A bar stool's still base has four splayed legs. This one stands at the rear right and, turned half round, at the front left.

Datum: floor and the stool's vertical centre line.
- The leg's axis passes 143.5 mm right and 143.5 mm behind the centre at 670 mm height, where the leg ends level, and 190 mm each way at 5 mm height, where it meets a 36 mm glide held by a 3 × 25 screw.
- Rails arrive with round-edged tenons, 28 high and 10 thick. From the left: one 13 long at 641 mm height, 3 mm behind the axis, and one 22 long at 216 mm, on the axis. From the front: one 30 long at 641 mm, 3 mm outside the axis.
- A corner block's 5 mm screw enters the inner edge diagonally at 642 mm, 22 deep.
- Load: 900 N down, from a foot on the lower rail close beside it; separately 103 N sideways at the foot.
- Indoors, wiped damp.
- 1,000 a year.

The two top tenons meet inside the leg, so they set its size. A 38 mm square takes the 30 mm tenon with 7.5 mm of wood behind it, and keeps 3.5 mm between that mortise and the short one. About 13 mm remains above them.

The sideways load makes 103 N × 0.64 m = 66 Nm at the top joint. With the deep mortise taken out of the section, that is about 9 MPa, small for beech at about 110.

The stock is straight and of constant section, with 4 mm rounded edges. Both ends are sawn at the same compound angle, so that they lie level when the leg leans. The mortises are routed, which gives them round ends to suit the tenons, and they are 0.5 mm deeper than the tenons to leave room for glue. Pilot holes for the block's screw and the glide's screw keep the wood from splitting. Varnish goes on after gluing.

The part in OpenSCAD (millimetres):

```openscad
/* Right leg, in its own frame: the origin is where its axis would meet the floor, not the stool's centre, and Z runs up the leaning axis. */

$fn = 96;

TENON_T = 10;
END_PLAY = 0.5;
RAIL_TENON = 28;
LONG_PILOT = 3.6;
LEG_PILOT_DEPTH = 25;
BASE_H = 670;
SPLAY = 4;
LEG = 38;
LEG_R = 4;
GLIDE_H = 5;
GLIDE_SCREW_L = 25;
GLIDE_PILOT = 2.1;
RAIL_T = 20;
APRON_H = 45;
STRETCHER_Z = 216;
// the side aprons have no stretcher to help them, and take the long tenon
STRETCHER_TENON_L = 22;
SIDE_TENON_L = 30;
CROSS_TENON_L = 13;
// apron tenons lie low and outward, which leaves wood over and between the mortises
TENON_DROP = 6;
TENON_OUT = 3;
BLOCK_Z = 650;
SLOPE = tan(SPLAY);
LEG_TILT = atan(sqrt(2) * SLOPE);  // along the diagonal
APRON_Z = BASE_H - (APRON_H + RAIL_T * SLOPE) / 2;
EPS = 0.01;

// The room of a round-ended mortise under the XY plane, long along X.
module mortise(length, depth) {
    translate([0, 0, -depth])
        linear_extrude(depth + EPS)
            hull()
                for (side = [-1, 1])
                    translate([side * (length - TENON_T) / 2, 0])
                        circle(d = TENON_T);
}

// The mortises in their places: cross apron, stretcher, side apron.
module leg_mortises(hand) {
    across = [-hand, 0, 0];
    fore = [0, -1, 0];
    drop = [0, 0, -TENON_DROP];
    rows = [
        [across, APRON_Z, drop - fore * TENON_OUT, CROSS_TENON_L],
        [across, STRETCHER_Z, [0, 0, 0], STRETCHER_TENON_L],
        [fore, APRON_Z, drop - across * TENON_OUT, SIDE_TENON_L],
    ];
    for (row = rows) {
        out = row[0];
        height = [0, 0, row[1] / cos(LEG_TILT) + LEG / 2 * SLOPE];
        translate(out * (LEG / 2) + row[2] + height)
            rotate([0, 90, atan2(out[1], out[0])])
                mortise(RAIL_TENON, row[3] + END_PLAY);
    }
}

hand = 1;

// The leg stands upright in its own frame, so the floor is tilted
module on_foot() {
    translate([0, 0, GLIDE_H / cos(LEG_TILT)])
        rotate(a = -LEG_TILT, v = [1, -hand, 0])
            children();
}

module between_ends() {
    on_foot()
        translate([-4 * LEG, -4 * LEG, 0])
            cube([8 * LEG, 8 * LEG, BASE_H - GLIDE_H]);
}

// Pilot for the corner block's screw, square to the leg's inner edge
edge = sqrt(2) * (LEG / 2 - LEG_R) + LEG_R;
screw_z = BLOCK_Z / cos(LEG_TILT) - TENON_DROP;

module block_pilot() {
    rotate([0, 0, -45 * hand])
        translate([0, -edge - LEG, screw_z])
            rotate([-90, 0, 0])
                cylinder(h = LEG + LEG_PILOT_DEPTH, d = LONG_PILOT);
}

// Pilot for the glide's screw, up from the foot
module glide_pilot() {
    on_foot()
        translate([0, 0, -EPS])
            cylinder(h = GLIDE_SCREW_L + EPS, d = GLIDE_PILOT);
}

difference() {
    intersection() {
        translate([0, 0, -LEG])
            linear_extrude(BASE_H + 2 * LEG)
                offset(r = LEG_R)
                    square(LEG - 2 * LEG_R, center = true);
        between_ends();
    }
    leg_mortises(hand);
    block_pilot();
    glide_pilot();
}
```
